Design the pin that carries an intermediate gear in the swivel drive of a robot. Depths count down from the floor of a 28 mm spot face in the housing's top.

- A 22 mm reamed bore runs from 0 to 22; below it is the oil-filled gear room.
- Two ball bearings of 17 mm bore sit at 26–36 and 38–48, with a loose ring between.
- A bush starts at 48. It has a 17.05 mm socket, 10 deep, and a hole through which an M8 screw rises to depth 39.
- A washer of 22 mm, 19 mm off the axis and 5 mm above that floor, overlaps the bore.
- The drive motor goes on after the pin. Its flange, 6 mm above that floor, comes within 12 mm of the pin's axis.

The gear already lies loose on the bush when the pin goes in from above. The M8 screw must clamp bearings and bush against the pin. At peak the gear pushes sideways with 1.9 kN at depth 37. No oil may escape upward. 1,500 a year.

One turned piece of 42CrMo4 does four jobs down its length.

The foot is a cone from 12 to 17 mm over 5 mm, because the bearings lie loose and the pin must find them. The 16.99 mm seat is ground and slides through both bearings into the bush. The foot ends 1 mm above the socket's floor, so the M8 screw clamps the rings and not the pin's end. The step to 21.98 mm, at depth 26, is the shoulder they are clamped against.

The upper body fills the reamed bore. Its groove, 18.8 mm across and 2.7 wide, presses a 2 mm O-ring to 1.6 mm.

The 26 mm head is 5 mm high, level with the washer that keeps it down. Its top is milled to a 22 mm hexagon, so a thin tube spanner can hold the pin while washer and motor are both off. With the motor on, its flange stands 12 mm from the axis and covers the edge of the head, whose radius is 13 mm: neither the spanner nor the pin itself can pass.

Bending is light: 1,900 × 15 × 11/26 = 12,100 N mm on 458 mm³ gives 26 MPa, with the tapped hole taken off.

The model, in CadQuery:

```python
"""Idler pin. z points up, and the floor of the spot face lies at z = 53: a depth in the brief is 53 - z."""

import math
import cadquery as cq

BREAK = 0.5
PITCH = {3: 0.5, 4: 0.7, 5: 0.8, 6: 1, 8: 1.25, 10: 1.5, 12: 1.75, 16: 2}
SPANNER_PLAY = 0.04
SLIDING_SEAT = {17: 16.99, 55: 54.98}
START = -4
IDLER_PIN = [
    (0, START),
    (12 / 2, START),  # its nose finds the idler, which rests on the bush
    (SLIDING_SEAT[17] / 2, 1),
    (SLIDING_SEAT[17] / 2, 27),
    (21.98 / 2 - BREAK, 27),
    (21.98 / 2, 27 + BREAK),
    (21.98 / 2, 42),
    (18.8 / 2, 42),
    (18.8 / 2, 44.7),
    (21.98 / 2, 44.7),
    (21.98 / 2, 53),
    (26 / 2 - BREAK, 53),
    (26 / 2, 53 + BREAK),
    (26 / 2, 58 - BREAK),
    (26 / 2 - BREAK, 58),
    (0, 58),
]
IDLER_PIN_FLATS = (22, 54.5, 58)


def spun(corners):
    """A solid of revolution about z from its half section (radius, z)."""
    return cq.Workplane("XZ").polyline(corners).close().revolve(360, (0, 0, 0), (0, 1, 0))


def tap_drill(d, depth):
    """Diameter and depth of the hole under a thread."""
    return round(d - PITCH[d] + 0.01, 1), depth + 3 * PITCH[d]


def tapped_hole(d, depth, z):
    core, deep = tap_drill(d, depth)
    point = core / 2 * math.tan(math.radians(20))
    return spun([
        (0, z),
        (d / 2, z),
        (d / 2, z + depth),
        (core / 2, z + depth),
        (core / 2, z + deep),
        (0, z + deep + point),
    ])


def hex_flats(across_flats, z0, z1):
    """What is milled off a shaft to leave a hexagon."""
    across_corners = 1 / math.cos(math.radians(30))
    return (
        cq.Workplane("XY", origin=(0, 0, z0))
        .polygon(6, 2 * across_flats * across_corners)
        .polygon(6, (across_flats - SPANNER_PLAY) * across_corners)
        .extrude(z1 - z0)
    )


result = (
    spun(IDLER_PIN)
    .cut(tapped_hole(8, 21, START))
    .cut(hex_flats(*IDLER_PIN_FLATS))
)
```
